Inside the upper box of an air-driven gripper, one carrier holds the valves and the cover. It is welded to the front of a 35 mm wide mast. From the middle of that mounting face, pairs of M4 screws for the valves come 22 mm to each side at heights of −65, +28 and +83 mm, and a pair for the box's floor at 27 mm to each side and −117 mm. Some tips stick out behind. The sheet cover is 87 mm wide inside and 270 mm high; its M4 screws enter from the sides, 17 mm ahead of the mounting face, at −100, 0 and +100 mm. The valves weigh 0.85 kg and are changed by customers' fitters. Quantity: 20 a year.

Fitters will take the valves out from the front, so every thread has to be in the carrier itself; loose nuts behind it would each have to be held from the side with a second spanner. S235 sheet 4 mm thick gives an M4 thread nearly six turns, and the 0.85 kg of valves asks nothing more.

The sheet is folded to a channel, 87 mm over its flanges and 25 mm deep. The flanges fill the cover's inside width and take its six side screws at 17 mm, beyond the bend. That saves welding on brackets.

All eight screws in the web stand outside the 35 mm mast. At 22 mm from the middle an M4 tip clears it by 2.5 mm. The blank is laser-cut and folded twice, then drilled and tapped, so the bends can't shift the threads.

CAD program (FreeCAD, mm):

```python
"""Valve plate, lying on its mounting face: from the middle of that face y runs up the mast and z forward, so ABOVE here means forward."""

import math

import FreeCAD as App
import Part
from FreeCAD import Vector

ABOVE = Vector(0, 0, 1)
SIDES = (-1, 1)
SKIN = 1.5
PLATE_T = 4
MAST_TOP = 1310
BOX_W = 90
BOX_H = 270
BOX_FLANGE = 25
BOX_SCREW_Y = 17
BOX_SCREW_STEP = 100
BOX_Z = MAST_TOP - BOX_H / 2
TRAY_Z = BOX_Z - BOX_H / 2 + 1
TRAY_SCREW_X = 27
TRAY_SCREW_Z = 17
VALVE_Z = 1110
VALVE_SCREW_X = 22
LOGIC_Z = 1258
SERVICE_Z = 1203


def hole(at, along, d, depth):
    return Part.makeCylinder(d / 2, depth, at, along)


def channel_section(width, depth, t):
    """A sheet folded to a U, the inside radius one thickness; the web lies on z = 0."""
    outer = width / 2
    inner = outer - t
    bend = outer - 2 * t  # the bends are centred on x = +-bend, z = 2 * t

    def line(x1, z1, x2, z2):
        return Part.makeLine(Vector(x1, 0, z1), Vector(x2, 0, z2))

    def corner(side, r):
        k = r * math.sqrt(0.5)
        return Part.Arc(
            Vector(side * (bend + r), 0, 2 * t),
            Vector(side * (bend + k), 0, 2 * t - k),
            Vector(side * bend, 0, 2 * t - r),
        ).toShape()

    edges = [
        line(-outer, depth, -outer, 2 * t),
        corner(-1, 2 * t),
        line(-bend, 0, bend, 0),
        corner(1, 2 * t),
        line(outer, 2 * t, outer, depth),
        line(outer, depth, inner, depth),
        line(inner, depth, inner, 2 * t),
        corner(1, t),
        line(bend, t, -bend, t),
        corner(-1, t),
        line(-inner, 2 * t, -inner, depth),
        line(-inner, depth, -outer, depth),
    ]
    return Part.Face(Part.Wire(edges))


def side_screws(width, step, depth):
    """Three screws in each flange of a box: the place, and the way in."""
    return [(Vector(side * width / 2, k * step, depth), Vector(-side, 0, 0)) for side in SIDES for k in (-1, 0, 1)]


VALVE_PLATE_TAPS = [(side * x, z - BOX_Z) for x, z in ((TRAY_SCREW_X, TRAY_Z + TRAY_SCREW_Z), *[(VALVE_SCREW_X, z) for z in (VALVE_Z, SERVICE_Z, LOGIC_Z)]) for side in SIDES]

plate = channel_section(BOX_W - 2 * SKIN, BOX_FLANGE, PLATE_T).extrude(Vector(0, BOX_H, 0))
plate.translate(Vector(0, -BOX_H / 2, 0))
for at, along in side_screws(BOX_W - 2 * SKIN, BOX_SCREW_STEP, BOX_SCREW_Y):
    plate = plate.cut(hole(at, along, 4, PLATE_T))
for x, y in VALVE_PLATE_TAPS:
    plate = plate.cut(hole(Vector(x, y, 0), ABOVE, 4, PLATE_T))

result = plate
Part.show(result)
```
